Background: a plastic track sprocket can't hold on a steel shaft by itself, so a metal hub goes between them.

1. Shaft: 1:10 cone, 25 mm at the large end, engaged over 42.5 mm; 6 × 6 × 36 key as a back-up. The shaft ends 1.5 mm inside the hub.
2. An M10 end screw with a 32 mm washer draws the hub on with 22 kN.
3. From the cone's large end, the sprocket's web lies between 8 and 34 mm. It has a 44 mm bore, a recess of 101 mm for the hub, and six 6.6 mm holes on an 80 mm circle. Its screws enter from the outboard side.
4. Peak torque is 160 N m, in both directions.
5. Fuel or water all round.
6. Ten a year.

Friction on the cone has to carry the torque, so that the key never hammers. With friction of 0.12 at the mean diameter of 22.8 mm, 22 kN gives 22,000 × 0.12 × 0.0114 / 0.17 = 177 N m, above the 160 N m asked.

That presses the bore with about 43 MPa. The 43.9 mm nose round it then sees about 74 MPa of hoop stress, before the keyway's notch. The keyway leaves 7.75 mm of wall. Stainless 316 takes this and the liquid.

The hub is turned, with the cone bored from its large end. The nose centres the sprocket. The flange, 100 × 8 mm, has six M6 threads right through, so no nuts are needed behind it. Each screw's share is 160 / 0.04 / 6 = 670 N. The hub is 44 mm long, 1.5 mm past the shaft's end, which leaves room to draw up.

The part in FreeCAD (millimetres):

```python
"""Sprocket hub."""

import math
import FreeCAD as App
import Part
from FreeCAD import Vector

KEYS = {5: (5, 3, 2.3), 6: (6, 3.5, 2.8), 8: (7, 4, 3.3)}  # DIN 6885 by width: height, depth in the shaft, depth in the hub
LEAD_IN = 0.5  # chamfer
RUN = 0.1  # comes off a shaft for a running fit
HUB_D = 44
HUB_TAPER = 0.1  # seat of 1:10 as in DIN 1448, as wide as the shaft at its large end
HUB_LENGTH = 44
HUB_FLANGE = 100
HUB_FLANGE_T = 8
HUB_CIRCLE = 80
HUB_KEY = (6, 36)  # width, length
SHAFT_D = 25
Z = Vector(0, 0, 1)


def polar(r, angle):
    return r * math.cos(math.radians(angle)), r * math.sin(math.radians(angle))


def circle_of(d, count, start=45):
    return [polar(d / 2, start + 360 * k / count) for k in range(count)]


def on(z, points):
    return [Vector(x, y, z) for x, y in points]


def section(*points):
    """Half section of a round piece through (diameter, z); a third number chamfers that corner."""
    plain, out = [Vector(p[0] / 2, 0, p[1]) for p in points], []
    for k, p in enumerate(plain):
        near = (plain[k - 1], plain[(k + 1) % len(plain)])
        out += [p + (q - p).normalize() * points[k][2] for q in near] if len(points[k]) > 2 else [p]
    return Part.Face(Part.makePolygon(out + [out[0]]))


def holes(points, way, d, depth):
    """Holes that start at points, on a face that looks along way."""
    return [Part.makeCylinder(d / 2, depth, p, way * -1) for p in points]


def hub_keyway(bore, key, z0, z1):
    return Part.makeBox(bore / 2 + KEYS[key[0]][2], key[0], z1 - z0, Vector(0, -key[0] / 2, z0))


HUB_SCREWS = circle_of(HUB_CIRCLE, 6, 30)


def cone_at(z):
    """Diameter of the hub's seat, z from its large end."""
    return SHAFT_D - z * HUB_TAPER


HUB_BORE = cone_at(HUB_LENGTH / 2)  # where the key is measured

profile = section((cone_at(0), 0, LEAD_IN), (HUB_FLANGE, 0, LEAD_IN), (HUB_FLANGE, HUB_FLANGE_T, LEAD_IN), (HUB_D - RUN, HUB_FLANGE_T),
                  (HUB_D - RUN, HUB_LENGTH, 1), (cone_at(HUB_LENGTH), HUB_LENGTH, LEAD_IN))
hub = profile.revolve(Vector(0, 0, 0), Z, 360)
hub = hub.cut(hub_keyway(HUB_BORE, HUB_KEY, 0, HUB_LENGTH))
hub = hub.cut(holes(on(HUB_FLANGE_T, HUB_SCREWS), Z, 6, HUB_FLANGE_T))

result = hub.removeSplitter()
Part.show(result)
```
